Each motor has two identical conductors, side by side and 5 mm apart, that bring current from the harness plug to the electrics inside: 400,000 a year. Both are moulded into a plastic arm.

Heights are from the motor's flange; distances are from its axis.

- Plug end: a tab to ISO 8092, 2.8 × 0.8 mm, standing 36.7 mm off the axis, tip at −12.
- Arm: 4 mm thick, centred at height 2.25, but only 2.8 mm thick where a seal surrounds it.
- Inner end: 15.2 mm off the axis. Leads are welded to it above a deck at 14.
- Current: 6 A running, 25 A for a few seconds.
- Damp air at the plug end; the plug is pushed on with up to 100 N.

If the plug's tab sets the section, the cheapest conductor keeps it from end to end. The terminal is one strip of C260 brass, 2.8 × 0.76 mm, stamped in a progressive die, bent twice and tinned against corrosion. 25 A in 2.13 mm² is 12 A/mm², harmless for seconds.

Both bends lie in one plane, so the strip never twists. The tab goes down to the plug, a straight run crosses at height 2.25, and the inner end rises to 18, which leaves 4 mm above the deck for welding. In the thin part of the arm 1 mm of plastic remains above and below the run. The plastic locked round both bends takes the push of the plug.

The inside bend radius is 0.8 mm, just over the strip's thickness, so the brass does not crack. The tip is bevelled 0.6 mm at its two edges to find the plug's contact. It is not bevelled across its thickness, which makes first entry a little stiffer.

The part in FreeCAD (millimetres):

```python
"""Terminal. The plug's blade, a run through the arm, and a tab for the leads."""

import math

import FreeCAD as App
import Part
from FreeCAD import Vector

BAND = 4.5
MID = BAND / 2
PLUG_U = -36.7
BLADE_T = 0.76
BLADE_W = 2.8
BLADE_TIP = -12
BLADE_BEND = 0.8
BLADE_LEAD = 0.6
TAB_U = -15.2
TAB_TIP = 18

half = BLADE_T / 2
outer = BLADE_BEND + BLADE_T


def point(x, z):
    return Vector(x, -BLADE_W / 2, z)


def line(x1, z1, x2, z2):
    return Part.LineSegment(point(x1, z1), point(x2, z2)).toShape()


def bend(x, z, radius, side):
    """A quarter arc about (x, z): upper left for side 1, lower right for side -1."""
    r = side * radius
    d = r * math.sqrt(0.5)
    return Part.Arc(point(x - r, z), point(x - d, z + d), point(x, z + r)).toShape()


# centres of the two bends
plug_x = PLUG_U + half + BLADE_BEND
plug_z = MID - half - BLADE_BEND
tab_x = TAB_U - half - BLADE_BEND
tab_z = MID + half + BLADE_BEND

profile = Part.Wire([
    line(PLUG_U - half, BLADE_TIP, PLUG_U - half, plug_z),
    bend(plug_x, plug_z, outer, 1),
    line(plug_x, MID + half, tab_x, MID + half),
    bend(tab_x, tab_z, BLADE_BEND, -1),
    line(TAB_U - half, tab_z, TAB_U - half, TAB_TIP),
    line(TAB_U - half, TAB_TIP, TAB_U + half, TAB_TIP),
    line(TAB_U + half, TAB_TIP, TAB_U + half, tab_z),
    bend(tab_x, tab_z, outer, -1),
    line(tab_x, MID - half, plug_x, MID - half),
    bend(plug_x, plug_z, BLADE_BEND, 1),
    line(PLUG_U + half, plug_z, PLUG_U + half, BLADE_TIP),
    line(PLUG_U + half, BLADE_TIP, PLUG_U - half, BLADE_TIP),
])
blade = Part.Face(profile).extrude(Vector(0, BLADE_W, 0))

tip_edges = [
    e for e in blade.Edges
    if e.BoundBox.ZMax < BLADE_TIP + 0.01 and e.BoundBox.YLength < 0.01
]
result = blade.makeChamfer(BLADE_LEAD, tip_edges)
Part.show(result)
```
